- End piece of a swinging arm that carries a small rotating brush for car sills.
- The arm is a level box, 100 × 100 mm. At the knee, the datum, this piece carries on from it and rises by 15°.
- The brush's 40 mm spindle passes through it 190 mm from the knee, square to the piece.
- One flange bearing sits above and one below. Each is 100 mm wide at its barrel and held by two M14 bolts, 144 mm apart along the piece; the bolts go through both bearings.
- The gearmotor's torque arm is held on the top face, 40 mm from the knee.
- Load: about 30 kg at the spindle, 77 N from the car, and up to 58 N·m of drive torque.
- Wet, with shampoo and road salt.
- 480 a year.

The weight bends the knee with only about 30 × 9.81 × 0.19 = 56 N·m, so the joints decide the shape.

A 100 × 100 × 4 box in S235 matches the arm, and its top and bottom seat the 100 mm bearings without extra plates. The end at the knee is sawn at 7.5°, half of the bend. If the arm is cut the same way, both outlines meet all round and the weld has no gap to bridge.

The spindle's hole is 44 mm, so the shaft clears it by 2 mm all round and only the bearings guide it. The bolt holes, at 118 and 262 mm, are 22.25 mm wide. They take welded spacer tubes, because M14 bolts would crush the hollow section.

The far end is at 290 mm, which leaves 17 mm of wall beyond the last hole. The arm is galvanised and powder-coated once welded.

The part in build123d (millimetres):

```python
"""Short head, drawn level: y runs along the piece from the middle of the knee, and +z is its top. On the arm it is tilted up by 15 degrees."""

from build123d import *

X, Y, Z = Vector(1, 0, 0), Vector(0, 1, 0), Vector(0, 0, 1)
POST_WALL = 4
SLEEVES = {12: (20, 3), 14: (22, 3.5), 16: (25, 4)}  # by bolt: tube and wall; welded in and ground flush, where a bolt passes through a hollow section
SLEEVE_HOLE = {bolt: d + 0.25 for bolt, (d, _) in SLEEVES.items()}
BEARINGS = {
    "UCP205": dict(bore=25, ring=34, ends=(-14, 20), screw=6, screw_l=6, screw_z=15.5, barrel=68, half=11, bolt=10, hole=13, pitch=105, length=140, foot=13, seat=36.5),
    "UCP208": dict(bore=40, ring=53, ends=(-19, 30), screw=8, screw_l=10, screw_z=23, barrel=96, half=15, bolt=14, hole=17, pitch=137, length=184, foot=16, seat=49.2),
    "UCFL208": dict(bore=40, ring=53, ends=(-19, 30), screw=8, screw_l=10, screw_z=23, barrel=92, half=15, bolt=14, hole=16, pitch=144, length=175, foot=15, seat=21),
    "UCFL210": dict(bore=50, ring=63, ends=(-19, 33), screw=8, screw_l=10, screw_z=26, barrel=108, half=18, bolt=16, hole=19, pitch=157, length=197, foot=16, seat=22)}
SMALL_BLOCK, BLOCK, FLANGE, BIG_FLANGE = BEARINGS.values()
SHAFT_ROOM = 4
ARM_END = 100
ARM = 100
SHORT_HEAD = 190
SHORT_TILT = 15


def facing(point, way, x=None):
    """The place at a point whose z runs along way."""
    return Plane(origin=Vector(point), z_dir=way, x_dir=x).location


def holes(d, way, length, points):
    """Holes along way, each with its middle at a point."""
    with Locations(*[facing(p, way) for p in points]):
        Cylinder(d / 2, length, mode=Mode.SUBTRACT)


def box_tube(w, h, wall, way, start, end):
    """Hollow section, EN 10219, along x, y or z; w is the level side (along x if it stands upright)."""
    with BuildSketch(Plane(way * start, x_dir=Y if way == X else X, z_dir=way), mode=Mode.PRIVATE) as section:
        RectangleRounded(w, h, 2 * wall)
        RectangleRounded(w - 2 * wall, h - 2 * wall, wall, mode=Mode.SUBTRACT)
    extrude(section.sketch, end - start, dir=way)


def mitre(point, way):
    """Saws off all that lies beyond a point, seen along way."""
    split(bisect_by=Plane(origin=point, z_dir=way), keep=Keep.BOTTOM)


def bearing_holes(y, b=FLANGE):
    holes(b["bore"] + SHAFT_ROOM, Z, 2 * ARM, [(0, y, 0)])
    holes(SLEEVE_HOLE[b["bolt"]], Z, 2 * ARM, [(0, y + s * b["pitch"] / 2, 0) for s in (-1, 1)])


def knee_cut(way):
    return Vector(0, way, 0).rotate(Axis.X, way * SHORT_TILT / 2)


with BuildPart() as piece:
    box_tube(ARM, ARM, POST_WALL, Y, -20, SHORT_HEAD + ARM_END)
    mitre((0, 0, 0), knee_cut(-1))
    bearing_holes(SHORT_HEAD)

result = piece.part
```
